This plate closes one end of a small surge protector's case and lets a network socket look out. We need 100,000 a year, all alike. Datum: centre of the case's end face, Z outward.

The case end is 25 mm square with 2.5 mm corners. Four countersunk ST2.2 screws sit on a 19 mm square; their heads are 3.8 mm across, 90 degrees with a 0.3 mm rim, and must end flush.

The socket's nose measures 13.2 mm in X and 15.8 mm in Y, is centred at X = -1.6, and reaches Z = 2.5, where about 1 mm should stand proud. Its corners are rounded 0.5 mm. Spring tabs on its two Y sides stand out 0.5 mm, with crests at Z = 0.5; the plate must press them in and make electrical contact.

A circuit board's end, X = 5.0 to 6.6 and 22 mm long in Y, pushes outward on the plate with up to 50 N. Dry indoor use.

I stamp the plate from 1.5 mm 5052-H32 sheet. That leaves the nose 1 mm proud and puts the tabs' crests inside the window's thickness. The finish is a clear passivation, since anodising would insulate the tabs.

The window is 13.5 x 16.1 mm: 0.15 mm round the nose, so each tab is pressed in 0.35 mm. The board bears on the 7.35 mm strip beside it. As a beam between screws 19 mm apart, with 50 N in the middle, the strip sees 86 MPa; the sheet yields at about 160.

The 2.6 mm screw holes are drilled, then countersunk to 4.4 mm, which sets the heads flush. Two of them leave only about 0.9 mm to the window's corners, too little to pierce cleanly in this sheet, and their countersinks just touch those corners. The window's corner radii are 0.75 mm on that side and 0.5 mm on the other. The outer edge is rounded 0.3 mm.

The model, in OpenSCAD:

```openscad
// End plate.

$fn = 96;

SIDE = 25;
CORNER_R = 2.5;
PLATE_T = 1.5;
PLATE_EDGE_R = 0.3;
SCREW_PITCH = 19;
SCREW_HOLE = 2.6;
COUNTERSINK = 4.4;  // ISO 15065
WINDOW_Y = -1.6;
WINDOW_PLAY = 0.15;
WINDOW_RADII = [0.75, 0.5];  // at the -X corners, and at the +X corners beside the circuit board
JACK_W = 15.8;
JACK_H = 13.2;
WINDOW_W = JACK_H + 2 * WINDOW_PLAY;
WINDOW_H = JACK_W + 2 * WINDOW_PLAY;

eps = 0.01;

// One round corner, with its top edge filleted
module corner() {
    rotate_extrude()
        polygon(concat(
            [[0, 0], [CORNER_R, 0]],
            [for (a = [0 : 7.5 : 90])
                [CORNER_R - PLATE_EDGE_R + PLATE_EDGE_R * cos(a),
                 PLATE_T - PLATE_EDGE_R + PLATE_EDGE_R * sin(a)]],
            [[0, PLATE_T]]
        ));
}

module blank() {
    hull()
        for (x = [-1, 1], y = [-1, 1])
            translate([x * (SIDE / 2 - CORNER_R), y * (SIDE / 2 - CORNER_R), 0])
                corner();
}

module window() {
    translate([WINDOW_Y, 0])
        hull()
            for (i = [0, 1], y = [-1, 1]) {
                r = WINDOW_RADII[i];
                translate([(2 * i - 1) * (WINDOW_W / 2 - r), y * (WINDOW_H / 2 - r)])
                    circle(r);
            }
}

// Countersunk at 90 degrees, from z = 0 down
module screw_hole() {
    sink = (COUNTERSINK - SCREW_HOLE) / 2;
    translate([0, 0, -PLATE_T - eps])
        cylinder(d = SCREW_HOLE, h = PLATE_T + 2 * eps);
    translate([0, 0, -sink])
        cylinder(r1 = SCREW_HOLE / 2, r2 = COUNTERSINK / 2 + eps, h = sink + eps);
}

difference() {
    blank();
    translate([0, 0, -eps])
        linear_extrude(PLATE_T + 2 * eps)
            window();
    for (x = [-1, 1], y = [-1, 1])
        translate([x * SCREW_PITCH / 2, y * SCREW_PITCH / 2, PLATE_T])
            screw_hole();
}
```
